At the rear of each track on a mower, this piece joins a gearbox to the track's tubular beam. From the output axis and the gearbox's mounting face, the gearbox has a 70 mm pilot and four M10 threads on a 120 mm circle at 45 degrees; the 50 mm beam has its axis 35 mm outboard, slopes 3 degrees up to the rear, points straight at the output axis in side view, ends 59 mm in front of the output axis and is straight for its last 92 mm. The sprocket runs 90 mm outboard with 330 N m and 2.2 kN of forward pull, rising to 9.1 kN when a stone jams the track; the track passes 146 mm from the axis, and 400 pieces are needed a year.

The beam's flank lies 35 − 25 = 10 mm from the gearbox face, so a flat 10 mm plate fills the gap exactly. It is laser-cut from S355 and welded to the beam.

Its outline is a teardrop: 80 mm radius round the gearbox, well inside the track, narrowing to 34 mm radius along the beam. It overlaps the tube by 90 mm and stands at least 9 mm proud of it above and below over most of that length, which gives room for the welds. A 70.5 mm bore centres the gearbox. Peak torque puts 330 / 0.06 / 4 = 1.4 kN on each bolt.

The sprocket's pull acts 85 mm from the plate's middle. Where the beam ends the plate is 123 mm wide, with a modulus of 2,050 mm³. Normal pull gives 91 MPa. The jam gives 377 MPa, just over the 355 MPa yield at the surface, though short of full plastic bending. That case needs a test.

The part in build123d (millimetres):

```python
"""Motor plate."""

from math import asin, atan2, cos, degrees, hypot, radians, sin
from build123d import *

CLEAR = {3: 3.4, 4: 4.5, 5: 5.5, 6: 6.6, 8: 9, 10: 11, 12: 13.5, 16: 17.5}  # clearance holes
HEAVY = 10
CARCASS = 14
TREAD = 20
TRACK_BED = CARCASS + TREAD
IDLER_X, IDLER_R = -390, 105
ROLLER_R = 80
SPROCKET_X, SPROCKET_R = 390, 146
IDLER_Z, ROLLER_Z, SPROCKET_Z = (TRACK_BED + r for r in (IDLER_R, ROLLER_R, SPROCKET_R))
BEAM_SLOPE = degrees(atan2(SPROCKET_Z - IDLER_Z, SPROCKET_X - IDLER_X))
GEARBOX_PCD = 120
GEARBOX_PILOT = 70


def polar(r, angle, centre=(0, 0)):
    return centre[0] + r * cos(radians(angle)), centre[1] + r * sin(radians(angle))


def bolt_circle(d, count=4, start=45, centre=(0, 0)):
    return [polar(d / 2, start + 360 * k / count, centre) for k in range(count)]


def teardrop(a, ra, b, rb):
    """The face round two circles, as a belt lies round two pulleys."""
    way = degrees(atan2(b[1] - a[1], b[0] - a[0]))
    off = 90 - degrees(asin((ra - rb) / hypot(b[0] - a[0], b[1] - a[1])))
    small = [polar(rb, way + k * off, b) for k in (-1, 0, 1)]
    large = [polar(ra, way + angle, a) for angle in (off, 180, -off)]
    return Face(Wire([Edge.make_three_point_arc(*small), Edge.make_line(small[2], large[0]), Edge.make_three_point_arc(*large), Edge.make_line(large[2], small[0])]))


def holes(d, *points):
    """Holes in the open sketch."""
    with Locations(*points):
        Circle(d / 2, mode=Mode.SUBTRACT)


# About the sprocket's axis
with BuildPart() as plate:
    with BuildSketch():
        add(teardrop((0, 0), 80, polar(-115, BEAM_SLOPE), 34))
        holes(GEARBOX_PILOT + 0.5, (0, 0))
        holes(CLEAR[10], *bolt_circle(GEARBOX_PCD))
    extrude(amount=HEAVY)

result = plate.part
```
